- 1,500 a year, for a quadcopter that flies outdoors in dry weather.
- The part closes the clamp under four arm roots. A deck plate lies on top of the arms and ends 69 to 80 from the centre.
- Datum: aircraft centre, in mm. The arms are 24 wide, lie on the 45° diagonals and meet at the centre. On its front or rear side each root has an ear that reaches 17 from the arm's axis, up to 50 from the centre, and takes the screw at (±24, ±40).
- M3 screws come up from below at (±15.25, ±15.25) and (±24, ±40).
- M3 bolts come down through each arm, 66 from centre. Each ends in a press nut under this part: spigot 4.2, flange 6.3 across and 1.5 high.
- The aircraft stands on the 3 mm high heads of the screws at (±24, ±40). Nothing else may reach the ground.
- Each arm brings 54 N upward, 296.5 from centre.

Thrust lifts the arm's outer end and drives its root down. About the deck plate's edge near 69 mm, the push at the inner screws is 54 x 227.5 / 47.4, or about 260 N an arm. The plate has to hold all four roots against that.

It is routed from 4 mm phenolic laminate. Four lobes follow the arms to almost 80 mm, beyond the bolts at 66 mm. Between the lobes the outline draws in to the screws, with 15 mm radii at the waists.

The press nuts sit in recesses 6.6 mm wide and 1 mm deep. They stand only 0.5 mm proud, well above the ground, and 3 mm of laminate remains over them. All recesses are on the underside, so the plate is cut with that face up and needs no turning over.

CAD program (FreeCAD, mm):

```python
"""Base plate. Drawn underside up."""

import math
import FreeCAD as App
import Part
from FreeCAD import Vector

ARM_ANGLES = (135, 225, 45, 315)            # motors 1 to 4: rear right, front right, rear left, front left
BASE_T, NUT_RECESS = 4, (6.6, 1)
M3_CLEAR = 3.2
CORNER_R = 1.7                              # rounds the lobes' outer corners
MID_POST = (24, 40)
STACK = 30.5                                # standard 30.5 x 30.5 board pattern
ARM_BOLT_R = 66
PRESS_NUT_D = 4.2
ARM_ROOT_W = 24
WAIST, LOBE_SHOULDER, LOBE_TIP = 35, 69, 80
BASE_END, BASE_WAIST_R = 46, 15


def both_sides(half):
    """A closed outline from its right half."""
    return half + [(-x, y) for x, y in reversed(half) if x]


def on_arm(along, across, angle=45):
    """A point of an arm in plan."""
    a = math.radians(angle)
    return along * math.cos(a) - across * math.sin(a), along * math.sin(a) + across * math.cos(a)


def pair(x, y):
    return [(x, y), (-x, y)]


def four(x, y):
    return pair(x, y) + pair(x, -y)


MID_POSTS = four(*MID_POST)
STACK_HOLES = four(STACK / 2, STACK / 2)
ARM_BOLTS = [on_arm(ARM_BOLT_R, 0, a) for a in ARM_ANGLES]


def clamp_edge(inner_x):
    """The right half of the outline over the arm roots, from front to rear; it starts and ends at inner_x."""
    half, offset = ARM_ROOT_W / 2, ARM_ROOT_W / math.sqrt(2)
    rear = [(WAIST, WAIST - offset), on_arm(LOBE_SHOULDER, -half), on_arm(LOBE_TIP, 0), on_arm(LOBE_SHOULDER, half), (inner_x, inner_x + offset)]
    return [(x, -y) for x, y in reversed(rear)] + rear


def upright_edges(shape):
    return [e for e in shape.Edges if e.BoundBox.ZLength > BASE_T / 2]


def on_lobe(edge):
    """True for an upright edge outside the waist and the ends."""
    c = edge.CenterOfMass
    return abs(c.x) > WAIST + 0.01 or abs(c.y) > BASE_END + 0.01


half = clamp_edge(BASE_END - ARM_ROOT_W / math.sqrt(2))
points = [Vector(x, y, 0) for x, y in both_sides(half)]
outline = Part.makePolygon(points + points[:1])
plate = Part.Face(outline).extrude(Vector(0, 0, BASE_T))
plate = plate.makeFillet(CORNER_R, [e for e in upright_edges(plate) if on_lobe(e)])
plate = plate.makeFillet(BASE_WAIST_R, [e for e in upright_edges(plate) if not on_lobe(e)])

holes = [Part.makeCylinder(M3_CLEAR / 2, BASE_T + 2, Vector(x, y, -1)) for x, y in MID_POSTS + STACK_HOLES]
for x, y in ARM_BOLTS:
    holes.append(Part.makeCylinder(PRESS_NUT_D / 2, BASE_T + 2, Vector(x, y, -1)))
    holes.append(Part.makeCylinder(NUT_RECESS[0] / 2, NUT_RECESS[1] + 1, Vector(x, y, BASE_T - NUT_RECESS[1])))

result = plate.cut(holes)
Part.show(result)
```
